At its free end, a winding shaft turning at up to 1,300 rpm rests in a cradle that swings up from below. Your part stands still in the cradle while the shaft turns inside it. The cradle is a half round with a 66.1 mm bore, 19.5 mm wide, and takes about 1,000 N. Inside are two 6205 bearings (25 x 52 x 15 mm), one flush with each end, with a 35 mm spacer between their inner rings. Card cores with a 76.2 mm bore slide over the outside at every roll change. The bearings are pressed in first, on the bench; the shaft's end is then pressed through them, and no force may cross the balls. Eighty are needed a year.

The length follows from the bearings and spacer: 15 + 35 + 15 = 65 mm. The outside is 66 mm, a close fit in the cradle, and cores pass with 10 mm to spare. Over the bearings the wall is 7 mm thick.

I turn it from C45 and grind the seats. Chrome protects the outside, where the cradle closes on it and cores slide.

The seats are 51.985 mm, 0.015 mm tight. Between them the bore is 46 mm, which gives each outer ring a 3 mm shoulder. This land is 34.9 mm long, not 35, and the second seat is 15.1 mm deep. The inner rings therefore meet on the spacer before the second outer ring reaches its shoulder. When the shaft's end is pressed through, the force runs from one inner ring through the spacer to the other, and the balls stay unloaded.

All edges have 0.5 mm chamfers to lead the bearings and the cores.

CAD program (OpenSCAD, mm):

```openscad
// Tip sleeve.

$fn = 180;

B6205_OUTSIDE = 52;
B6205_WIDTH = 15;
SEAT_TIGHT = 0.015;
SLEEVE_D = 66;
SLEEVE_L = 65;
SPINDLE_PLAY = 0.1;
EDGE = 0.5;

seat = B6205_OUTSIDE - SEAT_TIGHT;

sleeve_r = SLEEVE_D / 2;
bore_r = (B6205_OUTSIDE - 6) / 2;
seat_r = seat / 2;
top_shoulder = SLEEVE_L - B6205_WIDTH - SPINDLE_PLAY;

rotate_extrude()
    polygon([
        // outside, with its end edges
        [sleeve_r - EDGE, 0],
        [sleeve_r, EDGE],
        [sleeve_r, SLEEVE_L - EDGE],
        [sleeve_r - EDGE, SLEEVE_L],
        // upper bearing seat
        [seat_r + EDGE, SLEEVE_L],
        [seat_r, SLEEVE_L - EDGE],
        [seat_r, top_shoulder],
        // edges of the shoulders between the seats
        [bore_r + EDGE, top_shoulder],
        [bore_r, top_shoulder - EDGE],
        [bore_r, B6205_WIDTH + EDGE],
        [bore_r + EDGE, B6205_WIDTH],
        // lower bearing seat
        [seat_r, B6205_WIDTH],
        [seat_r, EDGE],
        [seat_r + EDGE, 0]
    ]);
```
